A measuring machine's level arm is driven in and out by a pinion above it. Design the rack on the arm's top.

The arm is a hollow aluminium extrusion. Along its top runs a groove 10.4 mm wide; under it the wall is 4 mm thick, and the arm's inside can be reached by a long key from below. The pinion has module 1, 30 teeth and a pressure angle of 20°, and its axis is 24 mm above the groove's floor. 6.5 mm of its width meets the rack; a sprung half beside it takes up the play.

The pinion rolls over 1534 mm of the arm, and the groove is 2050 mm long. The drive pushes with 150 N steadily and 400 N at its peak. Nothing may stand above the teeth or beside them. We have no hardening furnace. 20 a year.

The pinion's pitch radius is 15 mm, so the rack's pitch line must lie 24 - 15 = 9 mm above the floor. With module 1 that makes the rack 10 mm high, and I start from 10 mm square bar, which drops into the groove with 0.4 mm of play.

C45 is strong enough unhardened: 400 N on 6.5 mm of tooth gives about 400 / (6.5 x 1 x 0.485) = 127 MPa at the root. The teeth are milled with a straight-flanked rack cutter, 556 of them, so the rack is 1747 mm long and covers the 1534 mm with some to spare at both ends.

Screws from above would cost teeth. Instead nine M3 threads are tapped from the back, 213.6 mm apart, and the screws come from inside the arm. Each thread lies under the middle of a tooth, where the metal is deepest, and is 4.8 mm deep.

CAD program (FreeCAD, mm):

```python
"""Y rack."""

import math

import FreeCAD as App
import Part
from FreeCAD import Vector

BACKLASH = 0.06  # of the module, on rack and pinion each
Y_MODULE = 1
Y_RACK_TEETH = 556
Y_RACK_W = 10
Y_RACK_H = 10
Y_RACK_SCREWS = [(6 + 68 * k) * math.pi * Y_MODULE for k in range(9)]  # from inside the arm, each under a tooth


def tapped(point, size, pitch, depth):
    core = round(size - pitch, 1)
    pilot = depth + 2.5 * pitch
    thread = Part.makeCylinder(size / 2, depth, point)
    drill = Part.makeCylinder(core / 2, pilot - depth, point + Vector(0, 0, depth))
    tip = Part.makeCone(core / 2, 0, 0.3 * core, point + Vector(0, 0, pilot))
    return thread.fuse([drill, tip])


def rack_outline(module, teeth, height, y):
    """A rack along x with its back on z = 0; it begins and ends in the middle of a tooth."""
    pitch, slope = module * math.pi, math.tan(math.radians(20))
    gap = pitch / 4 + BACKLASH * module / 2
    flank = [(gap + module * slope, height), (gap - 1.25 * module * slope, height - 2.25 * module)]
    gaps = [((k + 0.5) * pitch + u, h) for k in range(teeth) for u, h in [(-u, h) for u, h in flank] + flank[::-1]]
    outline = [(0, 0), (0, height), *gaps, (teeth * pitch, height), (teeth * pitch, 0), (0, 0)]
    return Part.Face(Part.makePolygon([Vector(x, y, z) for x, z in outline]))


rack = rack_outline(Y_MODULE, Y_RACK_TEETH, Y_RACK_H, -Y_RACK_W / 2).extrude(Vector(0, Y_RACK_W, 0))
rack = rack.cut([tapped(Vector(x, 0, 0), 3, 0.5, 4.8) for x in Y_RACK_SCREWS])

result = rack
Part.show(result)
```
